A gripper's two fingers are identical levers, one turned half round, and 6,000 are needed a year. With the pivot as origin, x outward and z toward the tip (mm), each swings from 15° out to 5° in on a 4.96 shaft between walls 12.07 apart. At x -12.5 a 5.96 roller, 4 long and centred at y 2.05, travels from z -1.1 to 3.3 and pushes with up to 178 N; both fingers' arms share the 8.2 slot that holds the rollers. At x 9, z -4.4 a 7 x 7.6 roller on a 3 x 11 pin brings 118 N up from a plate below. Customers' jaws clamp on faces at x -4 and 6, with M5 screws at z 16.5 and 28.5 and the tip at z 36.5, and grip with 63 N at z 30. It runs greased but open to workshop dust.

The roller pressing on a narrow arm gives about 790 MPa of contact stress, so the finger is C45, induction hardened at fork and hub and ground where it runs. Milling it from a block would turn about 14 cm³ into 5, so it is investment cast with arm, heel and roller pocket in place.

The arm is 3.5 mm thick, from y 0.3 to 3.8. Two like fingers therefore pass with 0.6 mm between them and stay clear of the slot's cheeks. The fork is 6 mm wide, 0.04 more than its roller, and its mouth flares at 30° to find the roller in assembly.

A width of 11.92 mm leaves 0.15 mm of play, so the walls steady the finger sideways. The heel's pocket is 8.2 mm wide. Its pin hole is 2.98 mm for a press fit and ends in a shoulder that stops the pin 0.46 mm below both sides. A 2.5 mm hole behind the shoulder lets it be knocked out.

The part in CadQuery (millimetres):

```python
"""Finger."""

import cadquery as cq
from math import acos, atan2, cos, degrees, hypot, radians, sin, sqrt, tan

M5 = (5, 0.8, 4.2)
DRILL_POINT = 118
MOUTH = 0.25  # usual countersink at a hole's mouth
EDGE = 0.3  # countersink of the pivot hole and the roller pin's hole
FINE_EDGE = 0.2
SLOT_W = 12.1
LEAD_ANGLE = 30  # flare on each side of the fork's mouth
PIVOT_D = 5
FINGER_L, FINGER_IN, FINGER_OUT = 36.5, -4, 6
FINGER_W = SLOT_W - 0.18  # 0.15 of play between the anodised walls, which through bolts draw together
FINGER_EDGE, FINGER_CORNER, FINGER_BLEND = 0.6, 0.8, 1
JAW_HOLE_END, JAW_HOLE_PITCH = 8, 12  # M5 holes for the user's jaws
HEEL_X, HEEL_TOP = 11.7, 6
PAD_W, PAD_H = 3.5, 0.1  # what is left of the casting's gate
SEAM_W, SEAM_L = 1, 1.5  # the die's parting seam across the ledge
HUB_R = 4.4
LEDGE_X, LEDGE_TOP, LEDGE_LOW = -4.3, 10.4, 8.4
THROAT_X, THROAT_TOP = -3.4, 6.5
ARM_L, ARM_TOP, ARM_BLEND, ARM_EDGE = 14.7, 6.4, 1.6, 0.4
ARM_Y0, ARM_Y1 = 0.3, 3.8
ARM_LOW, ARM_KNEE = -5.6, -8
FORK_W, FORK_X = 6, -11.5
FORK_LEAD = 1  # the fork's mouth flares to find its roller
ROLLER_X, ROLLER_Z = 9, -4.4
POCKET_W, POCKET_TOP = 8.2, -0.5
POCKET_X, POCKET_R, POCKET_EDGE = 5, 2, 0.5
ROLLER_PIN_L = 11
ROLLER_PIN_HOLE = 2.98
ROLLER_PIN_SEAT, KNOCK_OUT_D = (FINGER_W + ROLLER_PIN_L) / 2, 2.5  # a shoulder stops it below both sides


def polar(r, angle, center=(0, 0)):
    return (center[0] + r * cos(radians(angle)), center[1] + r * sin(radians(angle)))


def point_length(d):
    return d / 2 / tan(radians(DRILL_POINT / 2))


LEAD_SLOPE = tan(radians(LEAD_ANGLE))
JAW_HOLES = [FINGER_L - JAW_HOLE_END, FINGER_L - JAW_HOLE_END - JAW_HOLE_PITCH]
FRONT = (0, -1, 0)
BACK = (0, 1, 0)
RIGHT = (1, 0, 0)
LEFT = (-1, 0, 0)


def stepped_hole(steps, point, way, mouth=MOUTH, pointed=True):
    """What a hole takes out below its mouth: (diameter, depth) steps, a countersink and the drill's point."""
    outline, top = [(0, 0), (steps[0][0] + 2 * mouth, 0)], mouth
    for d, depth in steps:
        outline += [(d, -top), (d, -depth)]
        top = depth
    outline.append((0, -depth - pointed * point_length(d)))
    hole = (
        cq.Workplane("XZ")
        .polyline([(d / 2, z) for d, z in outline])
        .close()
        .revolve(360, (0, 0, 0), (0, 1, 0))
    )
    return hole.val().moved(cq.Plane(origin=point, normal=way).location)


def round_corners(body, corners):
    """Round the edges along y that stand at the ((x, z), radius) corners."""
    for (x, z), radius in corners:
        body = body.edges("|Y").edges(cq.selectors.NearestToPointSelector((x, 0, z))).fillet(radius)
    return body


def lever():
    """A finger's bar, heel and hub."""
    roller, cheek_r = (ROLLER_X, ROLLER_Z), HEEL_X - ROLLER_X
    belly = degrees(atan2(ROLLER_Z, ROLLER_X) - acos((HUB_R - cheek_r) / hypot(ROLLER_X, ROLLER_Z)))
    throat = (THROAT_X, sqrt(HUB_R**2 - THROAT_X**2))
    ledge_slope = 2 * (FINGER_IN - LEDGE_X)
    corners = [
        (throat, FINGER_BLEND), ((THROAT_X, THROAT_TOP), FINGER_BLEND), ((LEDGE_X, LEDGE_LOW), FINGER_CORNER),
        ((LEDGE_X, LEDGE_TOP - ledge_slope), FINGER_CORNER), ((FINGER_IN, LEDGE_TOP), FINGER_BLEND),
        ((FINGER_IN, FINGER_L), FINGER_CORNER), ((FINGER_OUT, FINGER_L), FINGER_CORNER),
        ((FINGER_OUT, HEEL_TOP), FINGER_BLEND), ((HEEL_X, HEEL_TOP), FINGER_CORNER),
    ]
    body = (
        cq.Workplane("XZ", origin=(0, FINGER_W / 2, 0))
        .polyline([*(corner for corner, _ in corners), (HEEL_X, ROLLER_Z)])
        .threePointArc(polar(cheek_r, belly / 2, roller), polar(cheek_r, belly, roller))
        .lineTo(*polar(HUB_R, belly))
        .threePointArc((-HUB_R, 0), throat)
        .close()
        .extrude(FINGER_W)
    )
    return round_corners(body, corners).faces("|Y").edges().fillet(FINGER_EDGE)


def inner_arm():
    """A finger's inner arm; its root lies within the hub."""
    root_x, blend_x = THROAT_X + FINGER_BLEND, LEDGE_X + FINE_EDGE
    corners = [((ARM_KNEE, ARM_LOW), ARM_BLEND), ((-ARM_L, ARM_LOW), FINGER_CORNER),
               ((-ARM_L, ARM_TOP), FINGER_CORNER), ((blend_x - ARM_BLEND, ARM_TOP), ARM_BLEND)]
    body = (
        cq.Workplane("XZ", origin=(0, ARM_Y1, 0))
        .polyline([(0, FINGER_BLEND - HUB_R), *(corner for corner, _ in corners),
                   (root_x, ARM_TOP + ARM_BLEND + root_x - blend_x), (0, ARM_TOP)])
        .close()
        .extrude(ARM_Y1 - ARM_Y0)
    )
    return round_corners(body, corners).faces("|Y").edges().fillet(ARM_EDGE)


def fork(width):
    mouth = width / 2 + 2 * FORK_LEAD * LEAD_SLOPE
    return (
        cq.Workplane("XZ", origin=(0, FINGER_W / 2, 0))
        .moveTo(-ARM_L - FORK_LEAD, mouth)
        .lineTo(-ARM_L + FORK_LEAD, width / 2)
        .lineTo(FORK_X, width / 2)
        .threePointArc((FORK_X + width / 2, 0), (FORK_X, -width / 2))
        .lineTo(-ARM_L + FORK_LEAD, -width / 2)
        .lineTo(-ARM_L - FORK_LEAD, -mouth)
        .close()
        .extrude(FINGER_W)
    )


def finger_casting(fork_w):
    """A finger without its holes. The arm lies to one side, so that two like fingers pass each other."""
    # The arm's root is blended into the hub, throat and ledge
    root = cq.selectors.BoxSelector(
        (-HUB_R - ARM_EDGE, 0, -HUB_R), (0, ARM_Y1 + ARM_EDGE, LEDGE_LOW), boundingbox=True
    )
    casting = lever().union(inner_arm()).edges(root).fillet(FINGER_EDGE).cut(fork(fork_w))
    # Gate pad on the heel
    pad = (
        cq.Workplane("XZ", origin=(HEEL_X + PAD_H - PAD_W, PAD_W / 2, POCKET_TOP))
        .rect(PAD_W, HEEL_TOP - POCKET_TOP, centered=False)
        .extrude(PAD_W)
    )
    casting = casting.union(round_corners(pad, [((HEEL_X, HEEL_TOP), FINGER_CORNER)]))
    # Parting seam
    seam = cq.Workplane("XY", origin=(LEDGE_X - PAD_H, 0, LEDGE_LOW)).box(SEAM_W, SEAM_W, SEAM_L, centered=False)
    casting = casting.union(seam)
    # Pocket for the side roller
    pocket = (
        cq.Workplane("XZ", origin=(POCKET_X, POCKET_W / 2, POCKET_TOP - HEEL_X))
        .rect(HEEL_X, HEEL_X, centered=False)
        .extrude(POCKET_W)
        .edges("|Y")
        .fillet(POCKET_R)
        .faces("|Y")
        .edges()
        .fillet(POCKET_EDGE)
    )
    return casting.cut(pocket)


finger = finger_casting(FORK_W)
for way in (FRONT, BACK):
    finger = finger.cut(
        stepped_hole([(PIVOT_D, FINGER_W / 2)], (0, way[1] * FINGER_W / 2, 0), way, EDGE, pointed=False)
    )
finger = finger.cut(
    stepped_hole(
        [(ROLLER_PIN_HOLE, ROLLER_PIN_SEAT), (KNOCK_OUT_D, FINGER_W)], (ROLLER_X, FINGER_W / 2, ROLLER_Z), BACK, EDGE
    )
)
for x, way in ((FINGER_OUT, RIGHT), (FINGER_IN, LEFT)):
    for z in JAW_HOLES:
        finger = finger.cut(stepped_hole([(M5[0], (FINGER_OUT - FINGER_IN) / 2)], (x, 0, z), way, pointed=False))

result = finger
```
